An electrical cabinet for a machine tool, folded from 1.5 mm sheet steel, still lacks the frame that closes its front edge and carries the door's seal. That frame is your part; 150 a year.

Outside, the cabinet measures 600 x 1,000 mm, and nothing may stand proud of it. Depths count from its back. The walls end at 228.5 mm, and the seal's seat must lie at 230. The foam seal is 14 mm wide and follows the outer edge; the door's folded edge presses on it all round.

The door's lock turns a cam 18 mm wide behind the frame. The cam's face is at 228.5 mm deep, and its tip reaches to 10 mm from the cabinet's side. It pulls with about 30 N. A wired mounting plate of 500 x 860 mm, centred, must pass through the opening. The workshop air carries coolant mist.

The seal needs a flat seat without steps at the corners. Flanges folded in from four walls would meet there in four joints. A single frame cut from one sheet has none, so it is laser-cut from 1.5 mm DC01, the same steel and thickness as the walls, and welded on their edges.

Outside it is 600 x 1,000 mm, flush with the walls. The band is 22 mm wide. The seal covers the outer 14 mm, and the cam gets 12 mm to grip behind it. The cam's pull at the inner edge, 20.5 mm from the wall, bends an 18 mm strip with 30 x 20.5 / 6.75 = 91 N/mm2, which the sheet stands.

That leaves an opening of 556 x 956 mm. The mounting plate passes with 28 mm to spare at each side and 48 at top and bottom. The inner corners have a radius of 5 mm.

A flat part with one inner and one outer contour needs no tooling or bending.

The model, in CadQuery:

```python
"""Cabinet rim. z = 0 is its back face, on the walls' edges, 228.5 mm from the cabinet's back."""

import cadquery as cq

CABINET_SIZE = (600, 1000, 230)
SHEET = 1.5

width = 22

opening = (
    cq.Workplane("XY")
    .rect(CABINET_SIZE[0] - 2 * width, CABINET_SIZE[1] - 2 * width)
    .extrude(SHEET)
    .edges("|Z")
    .fillet(5)
)

frame = (
    cq.Workplane("XY")
    .rect(CABINET_SIZE[0], CABINET_SIZE[1])
    .extrude(SHEET)
    .cut(opening)
)

result = frame
```
